Needed: 360,000 a year, one for each end of the nine separately wound teeth of a 480 V servo motor. It keeps the coil off the steel where the wire turns round the tooth's end. Heights count from the stack's end face, radii from the motor's axis.

- Tooth: shank 5.6 mm wide from 15.7 to 20.8 mm, shoe 8.8 mm wide inside that, yoke out to 25 mm. Two 1.2 mm holes, 2.1 mm either side of the centre line at 22.8 mm.
- Slot insulation, 0.2 mm thick, runs 2 mm past the stack along the shank's sides, the shoe's outer face and the yoke's inner face, and must lie flat there.
- The coil's end turns rise to about 5.3 mm next to the bore and 7 mm next to the yoke.
- At the rear end, two 0.8 mm terminal pins, 2.2 mm either side at 22.6 mm, take the wire's ends, and a circuit board rests at 8.0 mm.
- A 30 mm potting mandrel passes the bore. Teeth stand every 40°.
- 155 °C; flame-retardant; potted in epoxy afterwards.

This is a small bobbin end for hot windings, so I mould it in PBT with 30% glass, V0. One shape serves both ends of the tooth, which means one mould; in front the pin holes stay empty.

The saddle is as wide as the shank, 5.6 mm, and 3 mm high. The first 2 mm are straight, for the slot insulation to lap, and the last 1 mm is a radius for the wire to turn on.

The inner wall is 5.6 mm high, just above the inner turns. It has to fit between coil and mandrel, so it is only about 0.8 mm thick in the middle, with its bore at 30.1 mm. The outer wall is 1 mm thick and 8 mm high: it holds the outer turns and carries the board.

Behind it a 5.2 mm block takes the pins 3 mm deep. A 1.1 mm groove through the wall leads the wire to each. Two 1.15 mm pegs hold the cap during winding. The walls have 0.55° of draft.

CAD program (CadQuery, mm):

```python
"""Tooth cap."""

import math
import cadquery as cq

STATOR_INNER = 30
TOOTH_W = 5.6
SHOE_Y = 15.7
YOKE_Y = 20.8
PEG_D = 1.15
PEG_L = 2
PEGS = [(side * 2.1, 22.8) for side in (-1, 1)]
LINER_T = 0.2
LINER_OVER = 2
COIL_IN = SHOE_Y + LINER_T
SADDLE_R = 1
SADDLE_H = LINER_OVER + SADDLE_R
CAP_BORE, CAP_INNER_W, CAP_INNER_H = STATOR_INNER + 0.1, 9.6, 5.6
CAP_OUTER_W, CAP_OUTER_T, CAP_OUTER_H = 12.6, 1, 8
CAP_BLOCK_W, CAP_BLOCK_Y, CAP_BLOCK_H = 7, 23.7, 5.2
CAP_DRAFT = 0.55
TERMINAL_D, TERMINAL_SUNK = 0.8, 3  # the pin holds in the cap by its knurled foot, drawn plain
TERMINALS = [(side * 2.2, 22.6) for side in (1, -1)]  # the coil's start and finish
NOTCH_W = 1.1


def tan(degrees):
    return math.tan(math.radians(degrees))


def inner_outline(z):
    lean = z * tan(CAP_DRAFT)
    x, y = CAP_INNER_W / 2 - lean, SHOE_Y - lean
    step_x, step_y = TOOTH_W / 2 - LINER_T - lean, COIL_IN - lean
    r = CAP_BORE / 2 + lean
    foot = math.sqrt(r**2 - x**2)
    return (
        cq.Workplane("XY", origin=(0, 0, z))
        .moveTo(-x, foot)
        .threePointArc((0, r), (x, foot))
        .lineTo(x, y)
        .lineTo(step_x, y)
        .lineTo(step_x, step_y)
        .lineTo(-step_x, step_y)
        .lineTo(-step_x, y)
        .lineTo(-x, y)
        .close()
        .val()
    )


def drafted_block(width, depth, height, radius, y):
    profile = cq.Sketch().rect(width, depth).vertices().fillet(radius)
    return (
        cq.Workplane("XY", origin=(0, y + depth / 2, 0))
        .placeSketch(profile)
        .extrude(height, taper=CAP_DRAFT)
    )


def make_tooth_cap():
    """Saddle and walls go on flush from the tooth's faces, so that the liner laps them."""
    saddle = (
        cq.Workplane("XY", origin=(0, SHOE_Y - 0.1, 0))
        .box(TOOTH_W, YOKE_Y + 0.4 - SHOE_Y, SADDLE_H, centered=(True, False, False))
        .edges("|Y and >Z")
        .fillet(SADDLE_R)
    )
    inner = cq.Solid.makeLoft([inner_outline(z) for z in (0, CAP_INNER_H)], True)
    outer = drafted_block(CAP_OUTER_W, CAP_OUTER_T, CAP_OUTER_H, 0.3, YOKE_Y)
    # the block that carries the terminal pins, and a groove to each for the wire
    block = drafted_block(CAP_BLOCK_W, CAP_BLOCK_Y - YOKE_Y - 0.2, CAP_BLOCK_H, 0.6, YOKE_Y + 0.2)
    terminals = cq.Workplane("XY", origin=(0, 0, CAP_BLOCK_H)).pushPoints(TERMINALS)
    notches = terminals.rect(NOTCH_W, 4 * CAP_OUTER_T).extrude(CAP_OUTER_H)
    pin_holes = (
        cq.Workplane("XY", origin=(0, 0, CAP_BLOCK_H))
        .pushPoints(TERMINALS)
        .circle(TERMINAL_D / 2)
        .extrude(-TERMINAL_SUNK)
    )
    pegs = cq.Workplane("XY").pushPoints(PEGS).circle(PEG_D / 2).extrude(-PEG_L)
    return (
        saddle.union(cq.Workplane(obj=inner))
        .union(outer)
        .union(block)
        .cut(notches)
        .cut(pin_holes)
        .union(pegs)
        .faces("<Z")
        .edges()
        .chamfer(0.2)
    )


result = make_tooth_cap()
```
